Design the housing that carries a robot vacuum's right wheel drive and serves as its suspension arm. We need 50,000 a year.

Datum: y forward and z up from the floor under the robot's centre; u outward from the motor's face.
- Pivot pin, 3 mm: (54, 21). Its inner saddle ends at u −17.4. The arm drops 24 degrees on to a stop with its top at z 19.2 (y 36 to 42, u −6 to −3), and then works a switch at u −12.5.
- Axle bush, 8 × 6 mm: (−10, 35), u −3.6 to 2.4.
- Wheel, 70 mm: on the axle, u −19 to −1. Its hub is hollow toward the case, 56 mm across and free down to u −4.9.
- Gear pins, 2 × 18 mm: (13.2, 35) and (32.8, 35), from u −1.2.
- Motor: (36.7, 49.5), nose 6.2 mm, M3 screws 17 mm apart.
- Gears: u 2.6 to 13.2; tip radii 18.8, 15.8 and 12.3 mm from the axle forward. A screwed cover closes at u 14.
- Spring: 8.1 N rearward at (44, 67), u 8.

The wheel carries 8 N. Expect hair and damp.

The gears only run well if their centres hold, so one moulding carries motor, pins and axle bush. PA6 is tough enough for an arm that gets knocked, and 50,000 a year pays for the tool. All bores are cored along u, so the tool fixes the centre distances as moulded. Room damp then swells PA6 by about 0.7 %, which moves the widest pair, 23.2 mm, 0.16 mm apart. Its teeth overlap by 1.5 mm, so they run with more play but stay in mesh.

A 2 mm floor takes the motor. The 1.7 mm wall follows the gears and leaves about 0.8 mm round the largest. Blind bosses of 4.6 mm hold the pins, and the bush stops on a lip.

A tube runs from the floor to u −17, 0.4 mm short of the saddle, and grips the pivot pin. A toe beside it meets the stop at full drop; it is as long as the tube, so it also reaches the switch.

The spring hooks on a 4.1 mm peg. At its root 8.1 N × 6 mm = 49 N mm gives about 7 MPa. Three bosses take the cover's screws.

The part in OpenSCAD (millimetres):

```openscad
// Right gear case. x is the robot's y, y its z, and z is u, outward from the motor's face.

$fn = 96;
eps = 0.01;

SIDES = [1, -1];

function polar(radius, angle, centre = [0, 0]) = centre + radius * [cos(angle), sin(angle)];

WALL = 2.0;
DRAFT = 0.6;
SKIN_DRAFT = 1.0;
PLAY = 0.2;
LAND = 2.8;  // a seat is plain for the length of its land, and drafted beyond
BIG_CLEAR = 3.3;  // thread-forming screw 2.9
SMALL_PILOT = 1.85;  // thread-forming screw 2.2
SMALL_BOSS = 4.8;
PLANE_A = 2.6;
CASE_DEEP = 14;
CASE_WALL = 1.7;
PIN_D = 2;
PIN_U = -1.2;
PIN_BOSS = 4.6;
// module, teeth
PINION = [0.5, 12];
FIRST_WHEEL = [0.5, 48];
FIRST_PINION = [0.7, 12];
SECOND_WHEEL = [0.7, 44];
SECOND_PINION = [0.8, 12];
AXLE_WHEEL = [0.8, 46];
MOTOR_HOLES = 17;
MOTOR_NOSE = 6.2;

function centres(a, b) = a[0] * (a[1] + b[1]) / 2;

TYRE_D = 70;
AXLE = [-10, TYRE_D / 2];
PIVOT = [54, 21];
SECOND_AT = polar(centres(SECOND_PINION, AXLE_WHEEL), 0, AXLE);
FIRST_AT = polar(centres(FIRST_PINION, SECOND_WHEEL), 0, SECOND_AT);
MOTOR_WAY = 75;
MOTOR_AT = polar(centres(PINION, FIRST_WHEEL), MOTOR_WAY, FIRST_AT);
MOTOR_SCREWS = [for (side = SIDES) polar(MOTOR_HOLES / 2, MOTOR_WAY + side * 90, MOTOR_AT)];
CASE_SCREWS = [polar(22.4, 90, AXLE), polar(22.4, 220, AXLE), [48.5, 30.5]];
AXLE_D = 5;
BUSH_D = 8;
BUSH_LONG = 6;
PIVOT_D = 3;
TUBE_U = -17;
TOE = [42, 26];
TOE_R = 1.5;
TOE_ROOT_R = 2.4;
HORN = [44, 67];
PEG_D = 4;

BUSH_U = PLANE_A - PLAY - BUSH_LONG;  // the inner bush stops on a lip here

module at(points) {
    for (p = points) translate(p) children();
}

// A round of diameter d at start, narrowing by the draft to end; over lengthens it behind start.
module taper(d, start, end, draft = DRAFT, over = 0) {
    long = abs(end - start);
    translate([0, 0, start])
        mirror([0, 0, end < start ? 1 : 0])
            translate([0, 0, -over])
                cylinder(h = long + over, r1 = d / 2 + over * tan(draft), r2 = d / 2 - long * tan(draft));
}

// The taut band round circles [centre, radius].
module band(circles, start, end, draft = DRAFT, over = 0, grow = 0) {
    hull()
        for (c = circles)
            translate(c[0]) taper(2 * (c[1] + grow), start, end, draft, over);
}

module pierce(d, start, end) {
    translate([0, 0, start - eps]) cylinder(h = end - start + 2 * eps, d = d);
}

// A hole that grips: plain at its floor, and opening toward the mouth.
module seat_hole(d, floor_u, mouth) {
    way = sign(mouth - floor_u);
    end = floor_u + way * LAND;
    past = mouth + way * eps;
    rotate_extrude()
        polygon([
            [0, floor_u],
            [d / 2, floor_u],
            [d / 2, end],
            [d / 2 + abs(past - end) * tan(SKIN_DRAFT), past],
            [0, past]
        ]);
}

// A chamfer at the mouth of a bore that runs on that way along z.
module lead_in(d, mouth, way, size = 0.4) {
    taper(d + 2 * size, mouth, mouth + way * (size + 0.1), 45, eps);
}

module arm(start, end, draft = DRAFT, over = 0, grow = 0) {
    band([[AXLE, 21.5], [PIVOT, 4.5], [MOTOR_AT, 13.7]], start, end, draft, over, grow, $fn = 192);
}

module arm_plate() {
    arm(0, WALL, 0);
    at([CASE_SCREWS[0], CASE_SCREWS[1]]) taper(SMALL_BOSS + 0.4, 0, WALL, 0);
    band([[HORN, 3], [MOTOR_AT, 8]], 0, WALL, 0);
}

module case_wall() {
    difference() {
        arm(WALL, CASE_DEEP);
        arm(CASE_DEEP, WALL - eps, over = eps, grow = -CASE_WALL);
    }
}

module right_gear_case() {
    difference() {
        union() {
            arm_plate();
            case_wall();
            at(CASE_SCREWS) taper(SMALL_BOSS + 0.4, WALL, CASE_DEEP);
            translate(PIVOT) taper(7.6, WALL, CASE_DEEP);
            translate(HORN) taper(PEG_D + 0.1, WALL, CASE_DEEP);
            // pivot tube with its toe, and the axle's bearing boss
            translate(PIVOT) taper(7.6, 0, TUBE_U);
            band([[PIVOT, TOE_ROOT_R], [TOE, TOE_R + 0.05]], 0, TUBE_U);
            translate(AXLE) taper(BUSH_D + 4, 0, BUSH_U - 0.8);
            at([FIRST_AT, SECOND_AT]) taper(PIN_BOSS, PIN_U - 1, PLANE_A - PLAY, 0);
        }

        // axle bush
        translate(AXLE) {
            seat_hole(BUSH_D - 0.08, BUSH_U, WALL);
            lead_in(BUSH_D, WALL, -1);
            pierce(AXLE_D + 1.2, BUSH_U - 1, BUSH_U);
        }

        // pivot
        translate(PIVOT) {
            seat_hole(PIVOT_D - 0.08, eps, TUBE_U);
            lead_in(PIVOT_D + 0.4, TUBE_U, 1, 0.3);
            taper(PIVOT_D + 0.8, CASE_DEEP, 0, over = eps);
        }

        // pin seats
        at([FIRST_AT, SECOND_AT]) {
            seat_hole(PIN_D - 0.05, PIN_U, PLANE_A);
            lead_in(PIN_D, PLANE_A - PLAY, -1, 0.3);
        }

        // motor seat
        translate(MOTOR_AT) pierce(MOTOR_NOSE + PLAY, 0, WALL);
        at(MOTOR_SCREWS) pierce(BIG_CLEAR, 0, WALL);

        at(CASE_SCREWS) taper(SMALL_PILOT, CASE_DEEP, WALL + 2, over = eps);
    }
}

right_gear_case();
```
